An immersion pump hangs in a chiller's tank, with its motor above the lid. This part joins the pump's head to the mounting plate and surrounds the shaft.

- Datum: the plate's underside, on the shaft's axis. The plate's opening there is 44 mm across.
- The head's top face is 201 mm below, with a spigot 53.9 mm across and 2 mm high.
- Inside turn a 16 mm shaft and, for the first 23 mm, a 35 mm coupling.
- A 19.05 mm pipe runs parallel, 50 mm off the axis.
- The head's bush leaves 0.145 mm round the shaft, over a length of 15 mm. The pump's water presses on it from below with up to 0.45 MPa, against a shut outlet. Water passing it must return to the tank without rising to the plate.
- The tank's level never comes nearer the plate than 38 mm.
- Loads: about 400 N of thrust along the axis; 6 kg of pump, centred 250 mm below the plate, at 0.63 g sideways.
- Deionised water. Plate and head are stainless steel.
- 400 a year.

What matters here is stiffness, since a column that gives would push the shaft against its bush. A tube of 60.3 × 3 mm has a second moment of area of 222,000 mm⁴. The sideways load of 37 N, 250 mm down, bends it by about 0.004 mm, against 0.145 mm of clearance. The lower holes weaken it over only 20 mm near its end, which adds less than 0.0001 mm. The thrust is nothing to it: 400 N / 417 mm² at the lower holes is 1 MPa.

The 54.3 mm bore fits over the head's spigot with 0.2 mm all round and clears the coupling by nearly 10 mm. Outside, the parallel pipe is 10 mm away.

Two 20 mm holes near the bottom let out what passes the bush. 0.45 MPa drives water through the bush's gap at some 16 m/s, about 7 L/min. The two holes open 628 mm², and pass this with 5 mm of water above the tank's level. With a full tank it stands 33 mm below the plate, and 10 mm below the coupling. Holes of 10 mm would open 157 mm², some twenty times the gap, and still let the water rise by 24 mm, with the upper holes running too. It would cover the coupling's end, which would whirl it up to the plate. The lower holes' edges stay 10 mm from the weld to the head.

Two 10 mm holes, 30 mm below the plate, lie just above the tank's highest level. They let air in and out, and water that rises so far runs out there.

With a low tank, the jet from the bush would shoot up along a plain shaft to the plate. So the shaft's designer is asked for a slinger ring, 24 mm across and 2 mm thick, 5 mm above the head's top face. It goes in with the shaft through the plate's opening, and the column leaves 15 mm round it. The ring throws the jet at the column's wall, where half of the water climbs as a film 0.02 mm thick. Within 50 mm, friction thickens that to 0.3 mm and slows it to 1.2 m/s, which lifts it 70 mm more at most. It turns back some 70 mm below the plate.

It is stainless steel 304, sawn to 201 mm and drilled, and can be welded to plate and head.

The model, in build123d:

```python
"""Pump column. z runs up from its lower end, on the head's top face; the plate's underside is at z = 201."""

from build123d import *

X, Y, Z = Vector(1, 0, 0), Vector(0, 1, 0), Vector(0, 0, 1)
CUT = Mode.SUBTRACT
SHEET = 2.5
RAIL_ZS = (249, 536.5, 902.5)
TANK_SHELF_Z = RAIL_ZS[0] + 2 * SHEET
TANK_H = 320
FOAM = 20
RIM_T = 6
LID_GASKET = 3
GASKET = 2
LID_T = 8
TANK_Z = TANK_SHELF_Z + FOAM
RIM_Z = TANK_Z + TANK_H
LID_Z = RIM_Z + RIM_T + LID_GASKET
LID_TOP = LID_Z + LID_T
FLANGE_Z = LID_TOP + GASKET
COLUMN_D = 60.3
COLUMN_T = 3
COLUMN_BORE = COLUMN_D - 2 * COLUMN_T
STAGES = 4
STAGE_H = 20
STAGE_Z = 302
HEAD_H = 30
HEAD_Z = STAGE_Z + STAGES * STAGE_H
COLUMN_L = FLANGE_Z - HEAD_Z - HEAD_H
COLUMN_HOLES = ((20, 20), (10, COLUMN_L - 30))  # diameter and height: for water below, for air above


def at(point, axis=Z, across=None):
    """A place whose z lies along axis."""
    return Location(Plane(point, x_dir=across or (Y if abs(axis.X) > 0.9 else X), z_dir=axis))


def rod(d, zs, *places, mode=Mode.ADD):
    with Locations(*(place * Pos(0, 0, sum(zs) / 2) for place in places or [Pos()])):
        Cylinder(d / 2, max(zs) - min(zs), mode=mode)


def bore(d, zs, *places):
    rod(d, zs, *places, mode=CUT)


def both(half):
    return -half, half


def ring(outer, inner, length):
    with BuildPart() as piece:
        rod(outer, (0, length))
        bore(inner, (0, length))
    return piece.part


with BuildPart() as column:
    add(ring(COLUMN_D, COLUMN_BORE, COLUMN_L))
    for d, z in COLUMN_HOLES:  # what passes the bush runs back to the tank
        bore(d, both(COLUMN_D), at((0, 0, z), Y))

result = column.part
```
